This gear drives the output shaft of a model-aircraft servo. It turns on a fixed 1.5 mm pin and rests on another gear at height 0.

- Input at 9.0 mm centres: 9 teeth, module 0.45, 25 degrees, shift +0.25, heights 5.5 to 9.1.
- Output at 10.5 mm centres: a 25-tooth wheel, module 0.6, 25 degrees, shift −0.2, heights 0 to 5.5.
- The output shaft, 6.0 mm across, rises from that wheel and passes beside this gear.
- Below the input, a drum 9.8 mm across turns on the same axis as the input.
- A fixed boss lies above, at 9.3.
- Stall puts 0.25 N m through the gear. Speed is 190 rpm, in damp air with grease.

We need 50,000 a year.

The input at 9.0 mm centres calls for a 31-tooth wheel, and the output for a 10-tooth pinion. The wheel is 14.6 mm across and passes the output shaft with about 0.2 mm to spare. It starts at height 5.9, which keeps it 0.4 mm above the output wheel.

The pinion's teeth carry 0.25 / 0.003 = 83 N at stall, the heaviest tooth load in the gear. They are moulded in acetal, which keeps its strength in damp air, and run 5.9 mm long to cover the whole output wheel.

The wheel's face is 3.2 mm. A recess 1.7 mm deep leaves a 1.5 mm web beside a 1.4 mm rim, so the plastic cools evenly and the teeth stay true. The bore, 1.53 mm, runs the full 9.1 mm and keeps the gear upright. A ring gate feeds the hub at the top, and its countersink lies inside the 4.0 mm hub.

CAD program (build123d, mm):

```python
"""Third gear."""

from math import acos, cos, pi, radians, sin, tan
from build123d import *

LEAD_IN, ROOT_R = 0.3, 0.3  # chamfer of bores, and radius of inside corners
STAGE_1 = (9, 51, 0.3, 0.45, 20)
STAGE_2 = (10, 50, 0.3, 0.3, 25)
STAGE_3 = (9, 31, 0.45, 0.25, 25)
STAGE_4 = (10, 25, 0.6, 0.2, 25)
BACKLASH = {STAGE_1: 0.07, STAGE_2: 0.06, STAGE_3: 0.04, STAGE_4: 0.04}  # taken off the wheels, least where the horn feels it
FACE_1, FACE_2, FACE_3, FACE_4 = 0.9, 1.5, 3.2, 5.5  # widths of the wheels
GEAR_GAP = 0.4
GEAR_1_Z = 20.0
GEAR_2_Z = GEAR_1_Z + FACE_1 + GEAR_GAP
GEAR_3_Z = GEAR_2_Z + FACE_2 + GEAR_GAP  # the output gear's underside as well
WHEEL_3_Z = GEAR_3_Z + FACE_4 + GEAR_GAP
TRAIN_TOP = WHEEL_3_Z + FACE_3
GEAR_BORE = 1.53
RIM_3_D = 9.8
HUB_3_D = 4.0
RECESS = 1.7
GATE_SINK_D, GATE_SINK_ANGLE = 2.5, 118  # each gear is fed all round its bore; this countersink takes the gate off, under the face
UP = (Align.CENTER, Align.CENTER, Align.MIN)
DOWN = (Align.CENTER, Align.CENTER, Align.MAX)


def polar(radius, angle):
    return radius * cos(angle), radius * sin(angle)


def involute_gear(teeth, module, shift, pressure_angle, backlash, z):
    """Spur gear outline with round roots and a tooth on +x."""
    angle = radians(pressure_angle)
    pitch_r = module * teeth / 2
    base_r, tip_r, root_r = pitch_r * cos(angle), pitch_r + module * (1 + shift), pitch_r - module * (1.25 - shift)
    foot_r = root_r + 0.25 * module

    def half_tooth(radius):
        roll = acos(min(base_r / radius, 1))
        return (pi / 2 + 2 * shift * tan(angle) - backlash / module) / teeth + tan(angle) - angle - tan(roll) + roll

    radii = [foot_r + (tip_r - foot_r) * k / 5 for k in range(6)]
    with BuildLine() as tooth:
        rising = Spline([polar(r, -half_tooth(r)) for r in radii])
        falling = Spline([polar(r, half_tooth(r)) for r in reversed(radii)])
        ThreePointArc(rising @ 1, (tip_r, 0), falling @ 0)
        ThreePointArc(falling @ 1, polar(root_r, pi / teeth), polar(foot_r, 2 * pi / teeth - half_tooth(foot_r)))
    with BuildSketch(Plane.XY.offset(z)) as outline:
        make_face([Rot(Z=360 * k / teeth) * edge for k in range(teeth) for edge in tooth.edges()])
    return outline.sketch


def pinion_outline(stage, z):
    teeth, _, module, shift, pressure_angle = stage
    return involute_gear(teeth, module, shift, pressure_angle, 0, z)


def wheel_outline(stage, z):
    _, teeth, module, shift, pressure_angle = stage
    return involute_gear(teeth, module, -shift, pressure_angle, BACKLASH[stage], z)


def mouth(d, align=UP):
    """Lead-in chamfer of a hole that runs up, or down, from the current place."""
    wide, narrow = d / 2 + LEAD_IN, d / 2
    Cone(*((wide, narrow) if align == UP else (narrow, wide)), LEAD_IN, align=align, mode=Mode.SUBTRACT)


def gate_sink(z, align=DOWN, d=GATE_SINK_D):
    """The countersink that runs down, or up, from the gated end of a bore."""
    with Locations((0, 0, z)):
        Cone(*((d / 2, 0) if align == UP else (0, d / 2)), d / 2 / tan(radians(GATE_SINK_ANGLE / 2)), align=align, mode=Mode.SUBTRACT)


def pin_bore(foot, top):
    """A bore with its lead-in below and its gate above."""
    with Locations((0, 0, foot)):
        Cylinder(GEAR_BORE / 2, top - foot, align=UP, mode=Mode.SUBTRACT)
        mouth(GEAR_BORE)
    gate_sink(top)


with BuildPart() as gear:
    extrude(pinion_outline(STAGE_4, 0), amount=WHEEL_3_Z - GEAR_3_Z)
    extrude(wheel_outline(STAGE_3, WHEEL_3_Z - GEAR_3_Z), amount=FACE_3)
    with BuildSketch(Plane.XY.offset(TRAIN_TOP - GEAR_3_Z)):
        Circle(RIM_3_D / 2)
        Circle(HUB_3_D / 2, mode=Mode.SUBTRACT)
    extrude(amount=-RECESS, mode=Mode.SUBTRACT)
    fillet(gear.edges(Select.LAST).group_by(Axis.Z)[0], ROOT_R)
    pin_bore(0, TRAIN_TOP - GEAR_3_Z)

result = gear.part
```
